Design the piece that ties a machine bed's side beam to its foot; two share each foot, and 2,880 are needed a year. Taking the beam's outer face and the top of the foot's sole as datums, the sole reaches 90 mm out from the face, the beam's underside is 15 mm above the sole, its corner radius is 16 mm, and its wall is 10 mm thick and 200 mm high. The floor's reaction comes up 48 mm out from the face, up to 31 kN for each piece when the robot on the bed makes an emergency stop, in a dry workshop where people's hands and shins come near the feet.

The sole does not touch the beam, so this plate carries its full 31 kN between them, in bending. It is laser-cut from 20 mm S235, tumbled to take off the sharp edges, and welded to both neighbours.

It stands 120 mm high. The beam's flat face begins 31 mm above the sole, which leaves 89 mm of attached height. There the bending stress is 31,000 × 48/(20 × 89²/6) = 56 MPa. The 10 mm beam wall behind the upper end is the weaker member, so a thicker gusset would gain little.

The base is 88 mm long, 2 mm short of the sole's edge. From a 12 mm toe the outer edge slopes up to a top 30 mm wide, with the corner rounded to 15 mm. A 22 mm hole goes through the lower part.

CAD program (build123d, mm):

```python
"""Foot gusset."""

from build123d import *

SOLE_W = 90
GUSSET_T, GUSSET_H, GUSSET_TOP, GUSSET_TOE, GUSSET_EYE, GUSSET_EYE_AT = 20, 120, 30, 12, 22, (34, 35)

with BuildPart() as part:
    with BuildSketch() as outline:
        Polygon((0, 0), (SOLE_W - 2, 0), (SOLE_W - 2, GUSSET_TOE), (GUSSET_TOP, GUSSET_H), (0, GUSSET_H), align=None)
        fillet(outline.vertices().sort_by_distance((GUSSET_TOP, GUSSET_H))[0], 15)
        with Locations(GUSSET_EYE_AT):
            Circle(GUSSET_EYE / 2, mode=Mode.SUBTRACT)
    extrude(amount=GUSSET_T)

result = part.part
```
